Arm joining a gimbal's yaw and roll motors. Datum: where the axes cross; z up (yaw), y rearward (roll).

- Yaw: fixed face z = 38.7. Magnet ring 18.36 mm, z = 37.9 to 34.3. Pressed shaft 5.03 mm, its flange bearing upward at z = 29.3. Stop lug: radius 4.4, rearward, 0.8 wide, 3.1 long, tip z = 31.1; travel ±140°.
- Roll: hub pilot 17.9, 0.6 flat toward −x, y = 21.2 to 23.4; screws M1.6, radius 7, 25/145/265° from up toward −x; lead slot 4.4 x 2, radius 6.5, 216°; nut room 10 mm. Board 18 mm, front at y = 27.1. Cap at y = 30.9: M2, radius 7.5, 60/180/300°; tab 8.8 wide, up to z = 13.9.
- Two 0.9 mm cables run from shaft to board under a taped 0.5 mm cover.
- Clear: the head up to z = 23.1; a 20 mm cup ahead of y = 20.9.

Loads: 10 N sideways at z = −23.7, or vertical at y = −28.5. 800 yearly.

Two motor seats must stay square to each other, so both cups and the arm between them are one piece, milled from 6061-T6 on all sides.

The cups are 20 mm across, which leaves 0.8 mm of wall round the magnet ring. The web under the ring is 2.8 mm thick and grips the shaft over 2.5 mm. The sideways push, 54.5 mm below, presses it with about 105 MPa. A groove in the web meets the lug 4° past each end of travel.

The arm slants at 48°, shorter than a square corner, and the slant clears the turning cup by 5 mm. The yaw cup's underside, at z = 26.4, stays 3.3 mm above the head's highest point.

The section is 11.8 x 5.8 mm, with a 6.4 x 4.2 mm cable channel in the inner face and a shallow recess for the cover. Where the cables enter the rear cup only two side walls remain, about 14 mm³ of section modulus. 10 N at 57 mm gives about 40 MPa there.

The part in build123d (millimetres):

```python
"""Yaw arm."""

from functools import cache
from math import cos, radians, sin, tan
from typing import NamedTuple
from build123d import *

YAW_FACE = 38.7
ROLL_FACE = 21.2
YAW_RANGE = (-140, 140)
M16, M2, M25 = 1.6, 2, 2.5
CLEAR = {M16: 1.8, M2: 2.2, M25: 2.7}
SUNK_HEAD = {M16: 3.0, M2: 3.8}  # ISO 7046 M1.6 and DIN 7991 M2, 90 degrees
HEAD_LAND = {M16: 0.15, M2: 0.25}  # the M2 heads stand proud by their land
CUP_D, GAP, EDGE, LEAD = 20, 0.3, 0.2, 0.3
FIXED_L = 9.7
HUB_D = 18
HUB_T = 2.2
HUB_FLAT, HUB_FLAT_R = 0.6, 4  # clocks the hub
TUBE_L = 6.3
HUB_SCREW_R, HUB_SCREW_ANGLES = 7, (25, 145, 265)
LEADS_R, LEADS_ANGLE, LEADS_SLOT_L, LEADS_SLOT_W = 6.5, 216, 4.4, 2  # the motor's plug passes this slot
STOP_R = 4.4
STOP_W = 2
LUG_ARC = 14
GROOVE_DEPTH = 1.2
OVERRUN = 4
ROTOR_D = 18.4
ROTOR_Z = 0.8
ROTOR_L = 3.6
ROTOR_STEP_D = 17.4
WEB_T = 2.8
WEB_Z = TUBE_L + GAP
WEB_END = WEB_Z + WEB_T
SHAFT_SEAT_D = 5
FLOOR_Z, NUT_ROOM_D, CHAMBER_D = -4, 10, 18.4  # the fixed cup's board chamber
BOARD_Z = -5.9
PILOT_T = 0.6
CAP_PLAY = 0.1
CAP_GAP = 0.15  # under rim and tab, so that the posts clamp the board
CAP_SCREW_R, CAP_SCREW_ANGLES, BOSS_D = 7.5, (60, 180, 300), 4
TAB_W = 8.8
TAB_END = 13.9
TOOL_R = 1.6  # corners that a 3 mm cutter leaves
ARM_W, ARM_T, BEND_R = 11.8, 5.8, 3
INNER_BEVEL, OUTER_BEVEL, NECK_R, FLARE_R, KNEE = 1.3, 0.9, 2.1, 3.1, 15.2
ROOT_R = 1.5  # the blend into the fixed cup, as a 3 mm ball mill leaves it
COVER_D = 16.2
COVER_W = 8.4
RECESS = 0.55
COVER_END, COVER_END_R = 10.6, 3  # corners that a long 6 mm tool leaves
CABLE_ROOM_D, CHANNEL_W, CHANNEL_DEPTH = 14, 6.4, 4.2
CHANNEL_START, CHANNEL_PAST, RECESS_PAST = 0.5, 1.5, 3.4  # along the slant, from its corners
PASSAGE_W, PASSAGE_END, PASSAGE_Z = 7, 13.4, -4.4  # from the board chamber into the arm
UNDERCUT_X, UNDERCUT_T, UNDERCUT_D = 11.7, 2.5, 8  # for a T-slot cutter


class Arm(NamedTuple):
    """Z is the turning cup's axis and Y the fixed cup's; they meet at the origin."""

    rotor_face: float  # Z of the fixed face that the turning cup runs against
    cup_l: float
    stator_face: float  # Y of the fixed cup's face
    slant: float
    travel: tuple  # of the turning cup, about its joint's Z
    clock: float  # where that joint's X points, from the arm's X

    @property
    def bottom(self):
        return self.rotor_face - GAP - self.cup_l

    @property
    def back(self):
        return self.stator_face + FIXED_L

    @property
    def rotor_plane(self):
        return Plane((0, 0, self.rotor_face), (cos(radians(self.clock)), sin(radians(self.clock)), 0), (0, 0, -1))

    @property
    def stator_plane(self):
        return Plane((0, self.stator_face, 0), (0, 0, 1), (0, -1, 0))

    @property
    def slant_plane(self):
        """On the slant's inner face at its lower corner: Y runs up the slant, Z out of the metal."""
        return Plane((0, *self.corners(0)[1]), (1, 0, 0), (0, -sin(radians(self.slant)), -cos(radians(self.slant))))

    @property
    def slant_l(self):
        upper, lower = self.corners(0)
        return (upper[1] - lower[1]) / sin(radians(self.slant))

    @property
    def channel_y(self):
        """The centre of the level channel's round end, which stays clear of the fixed cup."""
        return min(self.corners(0)[0][0] + CHANNEL_PAST, self.stator_face - EDGE) - COVER_W / 2

    def corners(self, depth):
        """(Y, Z) of the upper and the lower bend, so deep under the inner face."""
        z_low = KNEE - (ARM_T - depth) * tan(radians(90 - self.slant) / 2)
        y_low, z_up = self.back - ARM_T + depth, self.bottom + depth
        return (y_low - (z_up - z_low) / tan(radians(self.slant)), z_up), (y_low, z_low)


YAW_ARM = Arm(YAW_FACE, 12, ROLL_FACE, 48, YAW_RANGE, 90)
SEAM = 0.15


def polar(r, angle):
    return r * cos(radians(angle)), r * sin(radians(angle))


def groove_ends(travel):
    """The angles of the stop groove's round ends, which meet the hub's lug just past each end of the travel."""
    reach = LUG_ARC / 2 + OVERRUN
    return -travel[1] - reach, reach - travel[0]


HUB_SCREWS = [polar(HUB_SCREW_R, a) for a in HUB_SCREW_ANGLES]
CAP_SCREWS = [polar(CAP_SCREW_R, a) for a in CAP_SCREW_ANGLES]
LEADS = polar(LEADS_R, LEADS_ANGLE)


def turned(*outline):
    """A solid of revolution about Z, from (diameter, z) corners."""
    with BuildPart() as body:
        with BuildSketch(Plane.XZ):
            Polygon(*[(d / 2, z) for d, z in outline], align=None)
        revolve(axis=Axis.Z)
    return body.part


def sunk_hole(thread, depth, flush=False):
    """A countersunk clearance hole from z = 0 down."""
    land = HEAD_LAND[thread] * flush
    mouth = SUNK_HEAD[thread] + 2 * land
    return turned((0, 0), (mouth, 0), (CLEAR[thread], (CLEAR[thread] - mouth) / 2), (CLEAR[thread], -depth), (0, -depth))


def strip(width, start, end, radius):
    """A rounded strip along X."""
    with BuildSketch() as outline:
        with Locations(((start + end) / 2, 0)):
            RectangleRounded(end - start, width, radius)
    return outline.sketch


def corners_of(sketch):
    """The vertices at which an outline has a kink."""
    found = []
    for v in sketch.vertices():
        ways = [e.tangent_at(end) for e in sketch.edges() for end in (0, 1) if (e.position_at(end) - Vector(v)).length < 1e-5]
        if len(ways) == 2 and ways[0].cross(ways[1]).length > 0.01:
            found.append(v)
    return found


def paddle(length, blend):
    """A cup's circle that runs out into the arm, along +Y."""
    with BuildSketch() as outline:
        Circle(CUP_D / 2)
        Rectangle(ARM_W, length, align=(Align.CENTER, Align.MIN))
        fillet([v for v in corners_of(outline) if v.Y < length - 0.1], blend)
    return outline.sketch


def lead_in(outline, size=LEAD):
    """The chamfer at the mouth of a pocket with this outline, from z = 0 down."""
    with BuildPart() as mouth:
        extrude(Pos(0, 0, -size) * outline, size, taper=-45)
    return mouth.part


def stop_arc(start, end):
    """The plan of the stop's lug or groove: their round ends fit each other."""
    with BuildSketch() as slot:
        SlotArc(Edge.make_circle(STOP_R, start_angle=start, end_angle=end), STOP_W)
    return slot.sketch


def hub_plan(play=0):
    """A hub's pilot, with its flat."""
    with BuildSketch() as plan:
        Circle((HUB_D - play) / 2)
        with Locations((0, (HUB_D - play) / 2 - HUB_FLAT)):
            Rectangle(HUB_D, HUB_D, align=(Align.CENTER, Align.MIN), mode=Mode.SUBTRACT)
        fillet(corners_of(plan), HUB_FLAT_R)
    return plan.sketch


def leads_slot():
    with BuildSketch() as slot:
        with Locations(LEADS):
            SlotOverall(LEADS_SLOT_L, LEADS_SLOT_W, rotation=LEADS_ANGLE + 90)
    return slot.sketch


def rotor_seat(travel):
    """What is cut out of a turning cup: the rotor ring's seat, the shaft's bore and the stop's groove."""
    seat_end = ROTOR_Z + ROTOR_L
    with BuildPart() as room:
        add(turned((0, GAP), (ROTOR_D + 2 * EDGE, GAP), (ROTOR_D, GAP + EDGE), (ROTOR_D, seat_end), (ROTOR_STEP_D, seat_end), (ROTOR_STEP_D, WEB_Z),
                   (SHAFT_SEAT_D, WEB_Z), (SHAFT_SEAT_D, WEB_END - LEAD), (SHAFT_SEAT_D + 2 * LEAD, WEB_END), (0, WEB_END)))
        extrude(Plane.XY.offset(WEB_Z) * stop_arc(*groove_ends(travel)), GROOVE_DEPTH, dir=(0, 0, 1))
    return room.part


def hub_seat(mouth):
    """What is cut out for a bearing hub: its recess, the nut's room, and the holes for the screws and the motor's leads."""
    with BuildPart() as room:
        extrude(Plane.XY.offset(-HUB_T) * hub_plan(), mouth + HUB_T)
        add(Pos(0, 0, mouth) * lead_in(hub_plan()))
        with BuildSketch(Plane.XY.offset(FLOOR_Z)):
            Circle(NUT_ROOM_D / 2)
            add(leads_slot())
        extrude(amount=-FLOOR_Z - HUB_T)
        with Locations(*[Location((x, y, FLOOR_Z), (180, 0, 0)) for x, y in HUB_SCREWS]):
            add(sunk_hole(M16, -FLOOR_Z - HUB_T, flush=True))
    return room.part


def board_chamber():
    """What is cut out of a fixed cup from behind: the board's room, the cap's tab and the cables' passage."""
    with BuildPart() as room:
        with BuildSketch(Plane.XY.offset(-FIXED_L)):
            Circle(CHAMBER_D / 2)
        extrude(amount=FIXED_L + BOARD_Z)
        add(turned((0, -FIXED_L), (CHAMBER_D + 2 * LEAD, -FIXED_L), (CHAMBER_D, LEAD - FIXED_L), (0, LEAD - FIXED_L)))
        with BuildSketch(Plane.XY.offset(BOARD_Z)) as between_bosses:
            Circle(CHAMBER_D / 2)
            with Locations(*CAP_SCREWS):
                Circle(BOSS_D / 2, mode=Mode.SUBTRACT)
            fillet(corners_of(between_bosses), TOOL_R)
        extrude(amount=FLOOR_Z - BOARD_Z)
        extrude(Plane.XY.offset(-FIXED_L) * strip(TAB_W + CAP_PLAY, 0, TAB_END + CAP_PLAY, TOOL_R), PILOT_T + CAP_GAP)
        extrude(Plane.XY.offset(-FIXED_L) * strip(PASSAGE_W, 0, PASSAGE_END, TOOL_R), FIXED_L + PASSAGE_Z)
        with BuildSketch(Plane.XY.offset(PASSAGE_Z)):
            SlotCenterPoint((UNDERCUT_X / 2, 0), (0, 0), UNDERCUT_D)
        extrude(amount=-UNDERCUT_T)
        with BuildSketch(Plane.XY.offset(BOARD_Z)):
            with Locations(*CAP_SCREWS):
                Circle(M2 / 2)
        extrude(amount=-BOARD_Z - HUB_T)
    return room.part


@cache
def arm_skin(arm):
    """Two cups, and the bevelled arm that flows from one into the other."""
    neck, root = CUP_D / 2 + 0.5, CUP_D / 2 + ROOT_R
    inner, outer = arm.corners(0), arm.corners(ARM_T)
    with BuildPart() as bar:
        with BuildSketch(Plane.YZ) as side:
            Polygon((neck, arm.bottom), *inner, (inner[1][0], root), (arm.back, root), *outer[::-1], (neck, arm.bottom + ARM_T), align=None)
            fillet([v for v in side.vertices() if v.X > neck + 0.1 and v.Y > root + 0.1], BEND_R)
        extrude(amount=ARM_W / 2, both=True)
        for depth, bevel in ((0, INNER_BEVEL), (ARM_T, OUTER_BEVEL)):
            (y0, z0), (y1, z1) = arm.corners(depth)
            chamfer([e for x in (-ARM_W / 2, ARM_W / 2) for e in bar.edges().filter_by_position(Axis.X, x - 0.01, x + 0.01)
                     if e.distance_to(Wire.make_polygon([(x, neck, z0), (x, y0, z0), (x, y1, z1), (x, y1, root)], close=False)) < 0.01
                     and e.center().Y > neck + 0.01 and e.center().Z > root + 0.01], bevel)
    with BuildPart() as skin:
        add(bar.part)
        add(Plane.XY.offset(arm.bottom) * arm_end(neck, NECK_R))
        add(Plane((0, arm.back - ARM_T, 0), (-1, 0, 0), (0, 1, 0)) * arm_root(root))
        add(arm.rotor_plane * barrel(GAP, GAP + arm.cup_l - ARM_T / 2, GAP))
        add(arm.stator_plane * barrel(-FIXED_L, 0, 0))
    return skin.part


def arm_end(length, blend, above=0):
    """above: how far the inner bevels run on past the inner face."""
    with BuildPart() as end:
        extrude(Pos(0, 0, -above) * paddle(length, blend), ARM_T + above)
        for level, bevel in ((0, INNER_BEVEL + above), (-1, OUTER_BEVEL)):
            chamfer([e for e in end.edges().group_by(Axis.Z)[level] if e.center().Y < length - 0.01], bevel)
    return end.part


def arm_root(length):
    """The arm's flared end, whose inner face blends into the fixed cup."""
    with BuildPart() as root:
        add(arm_end(length, FLARE_R, above=ROOT_R))
        with BuildSketch(Plane.XZ):
            with Locations((CUP_D / 2, 0)):
                RectangleRounded(CUP_D, ARM_T, ROOT_R, align=(Align.MIN, Align.MAX))
        revolve(axis=Axis.Z, mode=Mode.SUBTRACT)
    return root.part


def barrel(start, end, seam):
    """A cup's outside along Z, with a broken edge at the seam."""
    with BuildPart() as cup:
        with BuildSketch(Plane.XY.offset(start)):
            Circle(CUP_D / 2)
        extrude(amount=end - start)
        chamfer(cup.edges().filter_by_position(Axis.Z, seam - 0.01, seam + 0.01), SEAM)
    return cup.part


arm = YAW_ARM

level = Plane((0, 0, arm.bottom), (0, 1, 0), (0, 0, 1))
slant = Plane(arm.slant_plane.origin, arm.slant_plane.y_dir, arm.slant_plane.z_dir)
upright = arm.stator_plane.offset(ARM_T - FIXED_L)
with BuildPart() as piece:
    add(arm_skin(arm))
    add(arm.rotor_plane * rotor_seat(arm.travel), mode=Mode.SUBTRACT)
    add(arm.stator_plane * hub_seat(0), mode=Mode.SUBTRACT)
    add(arm.stator_plane * board_chamber(), mode=Mode.SUBTRACT)
    # the cover's recess and the cable channel: level, slanted and upright
    for d, depth in ((COVER_D, RECESS), (CABLE_ROOM_D, GAP + arm.cup_l - WEB_END)):
        with BuildSketch(level):
            Circle(d / 2)
            SlotCenterPoint((arm.channel_y / 2, 0), (0, 0), COVER_W)
        extrude(amount=depth, mode=Mode.SUBTRACT)
    for width, past, depth in ((COVER_W, RECESS_PAST, RECESS), (CHANNEL_W, CHANNEL_PAST, CHANNEL_DEPTH)):
        extrude(slant.offset(-depth) * strip(width, CHANNEL_START, arm.slant_l + past, TOOL_R), depth + ARM_T / 2 + 1, mode=Mode.SUBTRACT)
    with BuildSketch(upright.offset(-RECESS)):
        add(strip(COVER_W, COVER_END, KNEE + COVER_END_R, COVER_END_R))
        with Locations((KNEE, 0)):
            Circle(COVER_W / 2)
    extrude(amount=ARM_T, mode=Mode.SUBTRACT)

result = piece.part
```
